One of two columns that hold a robot's bridge over its base. It also hides the cables that come down from the bridge. We need 500 a year.

Datum: x from the base's middle, y from its front end, z from the bench. The base's top is at z 128, the beam's underside at z 311.

- Base: 7 mm holes at x -224 and -167, y 506 and 532; M6 clearance holes at the same x, y 567. Two 6 mm pins at x -226 and -166, y 491, against which the front face stands.
- Beam: M6 threads above the four 7 mm holes; a slip-fit hole for a 4 mm dowel at (-226, 498).
- Cable opening in base and bridge: 38 x 16 about (-196, 563).
- Earth: the column has no earth wire of its own. Its ends must bolt up metal to metal with bare seats on base and beam.

Work passes on the right, so stay left of x -150; stay ahead of y 600. Users clamp accessories with M4 nuts at any height on the front. The tool pushes up or down with 94 N, 280 N at peak, at y 332.

The same section is wanted from end to end, with cable room, bolt ways and nut grooves, so it's a 6063-T6 extrusion, faced to 183 mm and anodised. Both milled ends are masked for anodising, since the film would insulate the column from earth; so are the threads and the dowel hole. It measures 82 x 83 mm outside.

The peak push acts 203 mm ahead of the column's middle: 280 N x 0.203 m = 57 N m. A plain box of this size with 4 mm walls has about 31,000 mm³ of section modulus, so stress is 1.8 MPa. Stiffness is ample too: the top leans about 0.01 mm.

Bolts run from the base through four 7.6 mm ports into the beam and clamp the column between them. Two more ports at the rear are tapped M6, 15 mm deep, from below. The ports sit in lobes on the side walls, which leaves 47 mm between them for the 38 mm cable opening.

The front wall is 8 mm thick, because two T-grooves for M4 nuts go 5.3 mm into it. They are opened for 18 mm at the top, where nuts go in.

CAD program (FreeCAD, mm):

```python
"""Left column."""

import math
import FreeCAD as App
import Part
from FreeCAD import Vector

DECK_Z = 128
LEFT_COLUMN = (-235, -153, 494, 577)
COLUMN_H = 183
LEFT_GROOVES = (-209, -182)
GROOVE_MOUTH, GROOVE_LIP, GROOVE_W, GROOVE_DEPTH, GROOVE_ENTRY, ENTRY_DEPTH = 4.3, 1.8, 7.3, 5.3, 18, 3  # T-groove for M4 nuts
LEFT_BOLT_X = (-224, -167)
TIE_Y = (506, 532)
END_BOLT_Y = 567
TIE_PORT = 7.6
BEAM_PIN_X, BEAM_PIN_Y = (-226, 220), 498  # a dowel in each column's head squares the bridge
BEAM_Z = DECK_Z + COLUMN_H
PZ = Vector(0, 0, 1)
NZ = Vector(0, 0, -1)
DOWEL_TIGHT = 3.98
DOWEL_DEPTH = 5.5
LEAD_IN = 0.3
POINT = math.tan(math.radians(20)) / 2  # a drill's point over its diameter
REAM_STOCK, REAM_ROOM = 0.2, 0.7


def pm(half, middle=0):
    return middle - half, middle + half


def outline(points):
    """A closed outline through (x, y) or (x, y, corner radius)."""
    corners = [Vector(p[0], p[1], DECK_Z) for p in points]
    arcs, ends = [], []
    for i, corner in enumerate(corners):
        radius = points[i][2] if len(points[i]) > 2 else 0
        if not radius:
            arcs.append(None)
            ends.append((corner, corner))
            continue
        back = (corners[i - 1] - corner).normalize()
        ahead = (corners[(i + 1) % len(corners)] - corner).normalize()
        half = back.getAngle(ahead) / 2
        reach = radius / math.tan(half)
        middle = corner + (back + ahead).normalize() * (radius / math.sin(half) - radius)
        start, end = corner + back * reach, corner + ahead * reach
        arcs.append(Part.Arc(start, middle, end).toShape())
        ends.append((start, end))
    edges = []
    for i, arc in enumerate(arcs):
        if arc:
            edges.append(arc)
        edges.append(Part.LineSegment(ends[i][1], ends[(i + 1) % len(ends)][0]).toShape())
    return Part.Wire(edges)


def mirrored(half):
    """The corners of a whole outline from those of its right half."""
    return half + [(-p[0], *p[1:]) for p in reversed(half)]


def oblong(x0, x1, y0, y1, radius=0):
    return outline([(x0, y0, radius), (x1, y0, radius), (x1, y1, radius), (x0, y1, radius)])


def prism(wire):
    """Extrudes an outline over the column's height."""
    return Part.Face(wire).extrude(Vector(0, 0, COLUMN_H))


def t_groove():
    """It opens toward -y at y = 0."""
    return outline(mirrored([(GROOVE_MOUTH / 2, -1), (GROOVE_MOUTH / 2, GROOVE_LIP, 0.4), (GROOVE_W / 2, GROOVE_LIP, 0.4), (GROOVE_W / 2, GROOVE_DEPTH, 0.4)]))


def column_section(box, walls, bolts, grooves):
    x0, x1, y0, y1 = box
    section = prism(outline([(x0, y0, 3), (x1, y0, 10), (x1, y1, 3), (x0, y1, 3)]))
    section = section.cut(prism(oblong(x0 + walls[0], x1 - walls[1], y0 + walls[2], y1 - walls[3], 3)))
    lobes, ports, slits = [], [], []
    for x in bolts:  # lobes on the nearer wall, with open screw ports
        inward = 1 if x - x0 < x1 - x else -1
        wall = x0 + walls[0] if inward > 0 else x1 - walls[1]
        for y, lobe in ((TIE_Y[0], (y0 + 3, TIE_Y[0] + 7)), (TIE_Y[1], pm(7, TIE_Y[1])), (END_BOLT_Y, (END_BOLT_Y - 7, y1 - 2))):
            lobes.append(prism(oblong(*sorted((wall - 2 * inward, x + 5 * inward)), *lobe, 2)))
            port = 5 if y == END_BOLT_Y else TIE_PORT
            ports.append(Part.makeCylinder(port / 2, COLUMN_H, Vector(x, y, DECK_Z)))
            slits.append(prism(outline([(x, y), (x + 7 * inward, y - 4), (x + 7 * inward, y + 4)])))
    section = section.fuse(lobes).removeSplitter()
    section = section.cut(ports).cut(slits)
    return section.cut([prism(t_groove()).translated(Vector(x, y0, 0)) for x in grooves]).removeSplitter()


column = column_section(LEFT_COLUMN, (4, 5, 8, 4), LEFT_BOLT_X, LEFT_GROOVES)

for x in LEFT_GROOVES:  # where the nuts go in
    r, y = GROOVE_W / 2, LEFT_COLUMN[2]
    low, top = BEAM_Z - GROOVE_ENTRY + r, BEAM_Z + GROOVE_ENTRY
    left, right = Vector(x - r, y, low), Vector(x + r, y, low)
    sides = Part.makePolygon([right, Vector(x + r, y, top), Vector(x - r, y, top), left])
    bottom = Part.Arc(left, Vector(x, y, low - r), right).toShape()
    entry = Part.Face(Part.Wire([bottom] + sides.Edges))
    column = column.cut(entry.extrude(Vector(0, ENTRY_DEPTH, 0)))

# M6 threads in the end ports
for x in LEFT_BOLT_X:
    column = column.cut(Part.makeCylinder(6 / 2, 15, Vector(x, END_BOLT_Y, DECK_Z), PZ))

# reamed dowel seat
r = DOWEL_TIGHT / 2
core = round(DOWEL_TIGHT - REAM_STOCK, 1)
mouth = Vector(BEAM_PIN_X[0], BEAM_PIN_Y, BEAM_Z)
for tool in (
    Part.makeCone(r + LEAD_IN, r, LEAD_IN, mouth, NZ),
    Part.makeCylinder(r, DOWEL_DEPTH - LEAD_IN, mouth + NZ * LEAD_IN, NZ),
    Part.makeCylinder(core / 2, REAM_ROOM, mouth + NZ * DOWEL_DEPTH, NZ),
    Part.makeCone(core / 2, 0, POINT * core, mouth + NZ * (DOWEL_DEPTH + REAM_ROOM), NZ),
):
    column = column.cut(tool)

result = column.removeSplitter()
Part.show(result)
```
